A toothed belt drives the brush roller of a robot vacuum inside a shallow open case, and this part closes the case against hair and steadies the free end of the roller's pulley. Take the pulley's axis and the case's open face as datum, with x rearward, y up and z outward, in mm; seen from outside, x runs to the left. The acetal pulley ends in a journal 4 in diameter that stands out to z 2.8, and its tip may carry a moulding stub up to 0.5 long. It turns at 1,200 rpm, with about 6 N on the journal when the roller jams. The motor's pulley is centred at (17, 32) and ends 0.6 inside the open face. The case's wall has outer radii of 14.1 and 13 round the two pulleys, with lugs for 2.2 screws at (-9, 20), (27, 10) and (-1, 33). A wall stands at z 9. Yearly need: 100,000.

Cover and bearing can be one moulding if the plastic suits the journal. Nylon does: it runs against acetal with less wear than acetal on itself. The pressure is low, about 6 N / (4 x 2.8 mm) = 0.5 MPa.

The plate is 1.8 mm thick and has the case's own outline, lugs included, so it closes the whole rim. Its inner face is flat, since the motor's pulley stops short of it.

Over the journal stands a boss 8 mm across, with a blind bore of 4.15 mm. The bore is 3.6 mm deep, 0.8 mm more than the journal needs, so the stub on the tip never rubs. Its closed end keeps hair out. The boss ends at z 4.6, well clear of the wall. Three plain 2.5 mm holes take the screws.

The model, in CadQuery:

```python
"""Belt cover. The case's open face lies at z = -12 here, and outward is -z; x and y are the brief's."""

import math
import cadquery as cq

CLEAR_D = 2.5
BELT_CENTRES = 36.2
BELT_ANGLE = 62
BELT_SCREWS = [(-9, 20), (27, 10), (-1, 33)]  # from the roller's axis, rearward and up


def slot(plane, a, b, width):
    return (
        plane.center((a[0] + b[0]) / 2, (a[1] + b[1]) / 2)
        .slot2D(math.dist(a, b) + width, width, math.degrees(math.atan2(b[1] - a[1], b[0] - a[0])))
    )


def polar(r, angle, centre=(0, 0)):
    return centre[0] + r * math.cos(math.radians(angle)), centre[1] + r * math.sin(math.radians(angle))


BELT_MOTOR = polar(BELT_CENTRES, BELT_ANGLE)


def belt_shape(plane, big, small):
    """The outline round the roller's pulley and the motor's, at these radii."""
    lean = math.degrees(math.acos((big - small) / BELT_CENTRES))
    sides = [polar(big, BELT_ANGLE + lean), polar(small, BELT_ANGLE + lean, BELT_MOTOR), polar(small, BELT_ANGLE - lean, BELT_MOTOR), polar(big, BELT_ANGLE - lean)]
    return (
        plane.moveTo(*sides[0])
        .lineTo(*sides[1])
        .threePointArc(polar(small, BELT_ANGLE, BELT_MOTOR), sides[2])
        .lineTo(*sides[3])
        .threePointArc(polar(big, BELT_ANGLE + 180), sides[0])
        .close()
    )


def belt_case(plane, depth):
    case = belt_shape(plane, 14.1, 13).extrude(-depth)
    for lug in BELT_SCREWS:
        along = lug[0] * math.cos(math.radians(BELT_ANGLE)) + lug[1] * math.sin(math.radians(BELT_ANGLE))
        case = case.union(slot(plane, lug, polar(along, BELT_ANGLE), 6).extrude(-depth))
    return case


open_face = cq.Workplane("XY", origin=(0, 0, -12))

result = (
    belt_case(open_face, 1.8)
    .union(cq.Workplane("XY", origin=(0, 0, -13.8)).circle(8 / 2).extrude(-2.8))
    .copyWorkplane(open_face)
    .pushPoints([(0, 0)])
    .hole(4.15, 3.6)  # 0.8 deeper than the pulley's journal, whose tip carries the stub of its gate
    .copyWorkplane(open_face)
    .pushPoints(BELT_SCREWS)
    .hole(CLEAR_D, 2)
)
```
